Design the upper plug and its hollow stem for a double-seat dairy valve. Zero is the housing's middle joint, up positive.

- **Seat:** 56 mm bore up to +6.5, then a cone, 30 degrees to the axis, to 64 mm at +13.5. Seal on it, with a metal stop.
- **Lower plug:** flat top at -1.5, from 38 to 55.5 mm diameter. It rises 3.5 mm, must seal against your underside, then lifts you 28.5 mm.
- **Its rod:** 13.9 mm, slides through your middle; guide and seal it.
- **Stem:** runs in a 24.1 mm guide and a rubber lip seal, which is slipped on over the top end.
- **Drive:** a 23.9 mm tube butts on your end at +104. A split coupling grips with a lip of 20.1 mm bore, 3.95 mm thick, starting 6.05 mm below that end.

Washing lifts you 3 mm; let no more than 60 mm² of flow past then. Push is 8.1 kN, pull 3.6 kN. Product reaches 10 bar, steam 140 °C.

Plug and stem are one turned piece of 316L, polished, so there is no joint in the product.

- **Seat side:** a 65 mm head carries the 30 degree cone. A rubber seal sits in a round dovetail groove with a 5 mm mouth just below it; above the groove metal meets metal.
- **Nose:** 55.5 mm. It is still in the bore after the 3 mm lift, and the gap is 44 mm².
- **Underside:** a dovetail groove on 43 mm diameter, 3.7 mm deep, takes the seal against the lower plug. Only about 1.4 mm of metal is left between the two grooves, the tightest spot in the head.
- **Middle:** a 14.5 mm bore with a lip seal recess at the face, a 10 mm long bush pocket above it, and an O-ring groove near the top.
- **Stem:** 23.9 mm, joined to the head by a 5 mm radius. The coupling groove is 4.2 mm wide with a 20 mm root; 8.1 kN on its 149 mm² is 54 MPa. A ramp below it leads the stem seal's lip out again.

CAD program (CadQuery, mm):

```python
"""Upper shaft."""

from math import radians, tan
import cadquery as cq

FIT = 0.1
LOOSE = 0.5
BREAK = 0.2
LEAD = 1
BLEND = 5
SEAT_D = 56
SEAT_TO = 6.5
SEAT_CONE = 30
STEM_D = 24
ROD_D = 14
THROTTLE_D = SEAT_D - LOOSE  # each plug's edge stays in the bore while its seat is washed, so that less flows in than can drain
UPPER_D, UPPER_FACE, UPPER_RIM, UPPER_BACK, STEM_END = 65, 2, 17, 20, 104
SEAL_W, SEAL_ROOT, SEAL_LOCK = 5, 47.1, 0.45  # mouth, root and undercut a side of the grooves round the plugs; round dovetails
CONE_SEAL_Z = 10
CONE_SEAL_D = SEAT_D + 2 * (CONE_SEAL_Z + SEAL_W / 2 - SEAT_TO) * tan(radians(SEAT_CONE))  # at the groove's upper edge; beyond it metal meets metal
FACE_SEAL_D = 43
FACE_SEAL_MOUTH = 6.5
FACE_SEAL_DEPTH = 3.7
DOVETAIL = 76
LIP_WALL = 3
LIP_HEEL = 4
LIP_H = 5
LIP_RISE = 1
BUSH_WALL = 2
BUSH_L = 10
INNER_BUSH_Z, STEM_SEAL_Z = UPPER_FACE + LIP_RISE + LIP_H, 88
NOTCH_D = 20
NOTCH_AT = 6
NOTCH_W = 4.2
RAMP_D, RAMP_L = 22, 1.7  # leads the stem seal's lip out of the notch
O_GROOVE = {2.4: (2, 3.2), 3: (2.6, 3.8)}  # cord: the height it is squeezed to, and its groove's width


def turned(*corners):
    """Revolves an outline of (diameter, z) corners about Z."""
    return cq.Workplane("XZ").polyline([(d / 2, z) for d, z in corners]).close().revolve(360, (0, 0, 0), (0, 1, 0))


def recess(d1, d2, z1, z2):
    """A groove between two diameters and two heights, or a bore if one diameter is 0."""
    return turned((d1, z1), (d2, z1), (d2, z2), (d1, z2))


def o_groove(d, z, cord):
    """The groove of an O-ring that seals on a rod that slides in d."""
    depth, width = O_GROOVE[cord]
    return recess(d, d - FIT + 2 * depth, z - width / 2, z + width / 2)


def seal_groove(z):
    """A round-bottomed groove in a plug's edge, wider inside than at its mouth."""
    middle = SEAL_ROOT / 2 + SEAL_W / 2
    mouth = recess(2 * middle, 2 * (middle + SEAL_W), z - SEAL_W / 2, z + SEAL_W / 2)
    return (
        cq.Workplane("XZ")
        .pushPoints([(middle, z)])
        .slot2D(2 * SEAL_LOCK + SEAL_W, SEAL_W, 90)
        .revolve(360, (0, 0, 0), (0, 1, 0))
        .union(mouth)
    )


def lip_recess(shaft, face, floor):
    """Takes a shaft seal from the wetted face, and locks its heel."""
    bore = recess(0, shaft + 2 * LIP_WALL, face, floor)
    return bore.union(recess(0, shaft + 2 * LIP_HEEL, floor - LIP_H / 2, floor))


def circles(part, d):
    """A part's circular edges of diameter d, from the bottom up."""
    return part.edges("%CIRCLE").filter(lambda e: abs(2 * e.radius() - d) < 0.01).sort(lambda e: e.Center().z)


def on_seat(d):
    """The corner of diameter d on the seat's cone."""
    return d, SEAT_TO + (d - SEAT_D) / 2 / tan(radians(SEAT_CONE))


def dovetail(depth):
    """Width of the face seal's groove at that depth."""
    return FACE_SEAL_MOUTH + 2 * depth / tan(radians(DOVETAIL))


notch = STEM_END - NOTCH_AT - NOTCH_W

shaft = turned(
    (ROD_D + LOOSE, UPPER_FACE), (THROTTLE_D, UPPER_FACE), (THROTTLE_D, CONE_SEAL_Z + SEAL_W / 2), on_seat(CONE_SEAL_D), on_seat(UPPER_D),
    (UPPER_D, UPPER_RIM), (STEM_D - FIT, UPPER_BACK), (STEM_D - FIT, STEM_END), (ROD_D + LOOSE, STEM_END),
)
shaft = circles(shaft, THROTTLE_D)[0].chamfer(BREAK)
shaft = circles(shaft, UPPER_D)[-1].fillet(2)
shaft = circles(shaft, STEM_D - FIT)[0].fillet(BLEND)
shaft = circles(shaft, STEM_D - FIT)[-1].chamfer(LEAD)

shaft = shaft.cut(seal_groove(CONE_SEAL_Z))
shaft = shaft.cut(turned(*[(FACE_SEAL_D + side * dovetail(depth), UPPER_FACE + depth) for side, depth in ((-1, 0), (1, 0), (1, FACE_SEAL_DEPTH), (-1, FACE_SEAL_DEPTH))]))
shaft = shaft.cut(lip_recess(ROD_D, UPPER_FACE, INNER_BUSH_Z))
shaft = circles(shaft, ROD_D + 2 * LIP_WALL)[0].chamfer(LIP_RISE)
shaft = shaft.cut(recess(0, ROD_D + 2 * BUSH_WALL, INNER_BUSH_Z, INNER_BUSH_Z + BUSH_L))
shaft = shaft.cut(o_groove(ROD_D, STEM_SEAL_Z, 2.4))
shaft = shaft.cut(turned((STEM_D, notch + NOTCH_W), (NOTCH_D, notch + NOTCH_W), (NOTCH_D, notch), (RAMP_D, notch), (STEM_D, notch - RAMP_L)))

result = shaft
```
